Please design the brace that ties the rear end of a rail arm to its leg on our welded cutting table. Five arms on each table have one. Measure from the floor and from the rear face of the table leg.

The leg is 40 mm square and upright. The arm is a level 40 mm square tube; its underside is at 525, and it ends 200 behind the leg's face. A bolt comes down through the arm 130 behind that face and ends 18 below the arm. Its 13 mm nut must stay open to a spanner. Keep the leg free below 170, where an earthing stud may stand.

With the cutter's boom fully out, the arm's end is pulled up with about 1,200 N. With the boom drawn in, it is pushed down with less. Sparks, damp and knocks are normal. We need 1,500 a year.

The brace joins an upright face to a level one and must pass behind the nut. I set it at 60 degrees to the floor, 360 long on its axis. Its top is centred 180 behind the leg, so it lands beyond the bolt and still 2.7 short of the arm's end. Its foot covers 183 to 243 above the floor, clear of the stud.

S235 square tube, 30 x 30 x 2, is narrower than leg and arm, which leaves a ledge for fillet welds on both sides. The pull along it is 1,200 / sin 60° = 1,390 N. On about 214 mm² that is 6.5 MPa, so the load does not set the size.

A mitre saw cuts both ends, one 60 and the other 30 degrees off square, and nothing else needs shaping. Welding closes the tube, so a 4 mm hole at mid-length lets the hot air out. It is painted with the table.

The model, in FreeCAD:

```python
"""Strut. The origin is the middle of its foot, on the leg's rear face and 213 above the floor; z runs up along its axis, and x points back and down."""

import math
import FreeCAD as App
import Part
from FreeCAD import Vector

LEFT = Vector(-1, 0, 0)
BRACE = 30
TUBE_WALL = 2
TUBE_R = 4
STRUT_ANGLE, STRUT_L = 60, 360
VENT = 4  # lets the hot air out of a closed tube


def rounded_bar(side, length, radius):
    bar = Part.makeBox(side, side, length, Vector(-side / 2, -side / 2, 0))
    corners = [e for e in bar.Edges if e.BoundBox.ZLength > length / 2]
    return bar.makeFillet(radius, corners)


def square_tube(side, length):
    outer = rounded_bar(side, length, TUBE_R)
    inner = rounded_bar(side - 2 * TUBE_WALL, length, TUBE_R - TUBE_WALL)
    return outer.cut(inner)


strut = square_tube(BRACE, STRUT_L + 2 * BRACE).translated(Vector(0, 0, -BRACE))

# Side view between the two slanted ends, wider than the tube
foot = BRACE * math.tan(math.radians(STRUT_ANGLE))
head = BRACE * math.tan(math.radians(90 - STRUT_ANGLE))
side_view = Part.makePolygon([
    Vector(-BRACE, -BRACE, foot),
    Vector(BRACE, -BRACE, -foot),
    Vector(BRACE, -BRACE, STRUT_L + head),
    Vector(-BRACE, -BRACE, STRUT_L - head),
    Vector(-BRACE, -BRACE, foot),
])
strut = strut.common(Part.Face(side_view).extrude(Vector(0, 2 * BRACE, 0)))

strut = strut.cut(Part.makeCylinder(VENT / 2, TUBE_WALL, Vector(BRACE / 2, 0, STRUT_L / 2), LEFT))

result = strut
Part.show(result)
```
